Each steered wheel of our indoor robot hangs from a deck above the base plate. Two of these pieces, one on either side of the wheel, join the deck to the plate.

Datum: the steering axis and the base plate's top, x pointing outward. The deck's underside is 35 mm up. Base and deck have clearance holes for M4 at x = −20 and x = 14, on lines 62 mm to each side of the axis. The plate is cut away up to 56 mm from the axis, and tyre and fork sweep 48 mm.

Count on 143 N up, since the wheel bears the robot's weight and pushes the deck away from the base plate, and 12 N m along the piece, from the tyre scrubbing sideways. A cable of about 5 mm runs past the outer end and must be tied there. 120 are needed yearly.

At 12 N m the load is a tilt, so what matters is the spacing of the screws: 34 mm apart, they pull with 12 / 0.034 = 353 N. The wheel's push adds at most 143 / 2 = 72 N to each, which makes 425 N, easy for M4.

A flat upright of aluminium plate is enough, 54 mm long, 35 high and 8 thick. Centred on the 62 mm line, its inner face stands 58 mm from the axis: 2 mm back from the plate's cut edge and 10 mm clear of the fork's sweep. Eight millimetres leaves 2 mm beside an M4 thread in the edge. Threads go 10 mm in from top and bottom, so neither joint needs a nut.

Three upright slots, 22 × 5 mm, lighten the web. A tie through the outer one holds the cable against the end. They stay 3.5 mm away from the threads. A row of four 3.4 mm holes runs along the foot.

The profile and slots are milled from one side, the threads from two edges.

The part in CadQuery (millimetres):

```python
"""Wheel stand, drawn lying down: x outward from the steering axis, y up from the base plate's top, z through the thickness."""

import cadquery as cq

THREAD_PITCH = {2: 0.4, 2.5: 0.45, 3: 0.5, 4: 0.7, 5: 0.8, 6: 1, 8: 1.25}
TAP_DRILL = {2: 1.6, 2.5: 2.05, 3: 2.5, 4: 3.3, 5: 4.2, 6: 5, 8: 6.8}
BASE_TOP = 105
STAND_SPAN = (-30, 24)
STAND_T = 8
STAND_SCREWS = (-20, 14)
DECK_Z = 140


def tapped(body, plane, points, m, depth):
    """Blind threads, drilled three pitches deeper."""
    return (
        body.copyWorkplane(cq.Workplane(plane))
        .pushPoints(points)
        .hole(m, depth)
        .pushPoints(points)
        .hole(TAP_DRILL[m], depth + 3 * THREAD_PITCH[m])
    )


height, mid = DECK_Z - BASE_TOP, sum(STAND_SPAN) / 2
stand = (
    cq.Workplane("XY", origin=(mid, 0, 0))
    .moveTo(0, height / 2)
    .rect(STAND_SPAN[1] - STAND_SPAN[0], height)
    .pushPoints([(x, height / 2 + 2) for x in (-9, 0, 9)])
    .slot2D(22, 5, 90)
    .pushPoints([(x, 4.5) for x in (-23, -4.5, 4.5, 23)])
    .circle(3.4 / 2)
    .extrude(STAND_T)
)
for y, out in ((0, -1), (height, 1)):
    plane = cq.Plane(origin=(0, y, STAND_T / 2), xDir=(1, 0, 0), normal=(0, out, 0))
    stand = tapped(stand, plane, [(x, 0) for x in STAND_SCREWS], 4, 10)

result = stand
```
